A cabinet for photographing faint fluorescence needs its door closed against room light. Steel edges 1.5 mm thick stand round the doorway, their centre lines forming a rectangle 315.5 x 376.5 mm; with the door latched they stop 4.4 mm from its flat inner face. Measured from the middle of that rectangle, a latch washer reaches 144 mm sideways. The seal may push the door outward with about 60 N in all, shared by hinges and latch, and the door must still close easily by hand. The seal stays on the door, indoors at 5 to 40 °C, and sees many openings a day. Yearly need: 500.

An edge that sinks into soft foam blocks light even when the door isn't quite flat. The foam is closed-cell EPDM, 6 mm thick, so the 4.4 mm gap squeezes it by 1.6 mm, or 27%.

Softness is set by the latch. The edges are about 1,384 mm long; 1,384 x 1.5 mm x 12 kPa gives 25 N, and foam dragged down beside the edge adds to this. The total is estimated at 55 N, to be tested against the 60 N limit.

The band is 10 mm wide, which leaves 4.25 mm on each side of the steel for errors in sticking and hanging. Its inner edge is 152.75 mm from the middle, clear of the washer.

It is die-cut as one frame, 325.5 x 386.5 mm outside, from self-adhesive sheet. Strips would leave four joints for light to pass.

The part in FreeCAD (millimetres):

```python
"""Door seal."""

import FreeCAD as App
import Part
from FreeCAD import Vector

T = 1.5
H = 483
OPENING_W, RAIL_H = 314, 28
HEAD_H = 52
SEAL_W = 10
SEAL_T = 6
SEAL_SIZE, SEAL_WINDOW = ((OPENING_W + T + w, H - HEAD_H - 2 * RAIL_H + T + w) for w in (SEAL_W, -SEAL_W))
size = SEAL_SIZE
t = SEAL_T
radius = 3
window = SEAL_WINDOW


def rounded_box(width, depth, height, r):
    """Box centred on the Z axis, standing on XY, with rounded upright edges."""
    box = Part.makeBox(width, depth, height, Vector(-width / 2, -depth / 2, 0))
    return box.makeFillet(r, [e for e in box.Edges if e.BoundBox.ZLength > height / 2])


result = rounded_box(*size, t, radius).cut(rounded_box(*window, t, 2))
Part.show(result)
```
